A laser scanner inside a street robot looks down at the pavement to find kerbs, and it needs a pane in front of it.

The pane is bonded from behind on a printed resin liner. The liner has a clear opening of 88 × 66 mm, with a flat edge 7 mm wide all round, whose outer corners are rounded to 9 mm. The whole opening must stay clear for the beam, which passes at a slant. From outside, people should see a plain grey surface rather than the electronics. Rain reaches it and fingers will poke it. Nothing presses on it from behind. We need two a year.

A flat pane in such numbers is laser-cut from sheet. Tinted acrylic hides what is behind it and bonds well to resin. The tint must pass the scanner's wavelength, so a sample goes in front of the scanner before the sheet is bought.

The pane measures 100 × 78 mm. That gives 6 mm of bond all round the opening and keeps its straight edges 1 mm inside the liner's, so small errors in placing it don't show or overhang. The corners are rounded to 8 mm, about the same centres as the liner's, so the 1 mm runs all round. Rounded to 6 mm, they would lie only 0.2 mm inside the liner's rounder ones.

It is 2 mm thick. A thicker pane would shift and weaken the slanting beam more. Pressed from outside, the pane pulls on its bond, so all 6 mm of the overlap are bonded. It has no holes, and rain finds only the bond line.

CAD program (FreeCAD, mm):

```python
"""Scanner window."""

import FreeCAD as App
import Part
from FreeCAD import Vector

PANE_W = 88
PANE_H = 66


def oblong(u0, u1, v0, v1, r):
    """A face within two corners, its own corners rounded to radius r."""
    k = r * (1 - 0.5 ** 0.5)
    edges = [
        Part.LineSegment(Vector(u0 + r, v0, 0), Vector(u1 - r, v0, 0)),
        Part.Arc(Vector(u1 - r, v0, 0), Vector(u1 - k, v0 + k, 0), Vector(u1, v0 + r, 0)),
        Part.LineSegment(Vector(u1, v0 + r, 0), Vector(u1, v1 - r, 0)),
        Part.Arc(Vector(u1, v1 - r, 0), Vector(u1 - k, v1 - k, 0), Vector(u1 - r, v1, 0)),
        Part.LineSegment(Vector(u1 - r, v1, 0), Vector(u0 + r, v1, 0)),
        Part.Arc(Vector(u0 + r, v1, 0), Vector(u0 + k, v1 - k, 0), Vector(u0, v1 - r, 0)),
        Part.LineSegment(Vector(u0, v1 - r, 0), Vector(u0, v0 + r, 0)),
        Part.Arc(Vector(u0, v0 + r, 0), Vector(u0 + k, v0 + k, 0), Vector(u0 + r, v0, 0)),
    ]
    return Part.Face(Part.Wire([e.toShape() for e in edges]))


def make_scanner_window():
    pane = oblong(-PANE_W / 2 - 6, PANE_W / 2 + 6, -PANE_H / 2 - 6, PANE_H / 2 + 6, 8)
    return pane.extrude(Vector(0, 0, 2))


result = make_scanner_window()
Part.show(result)
```
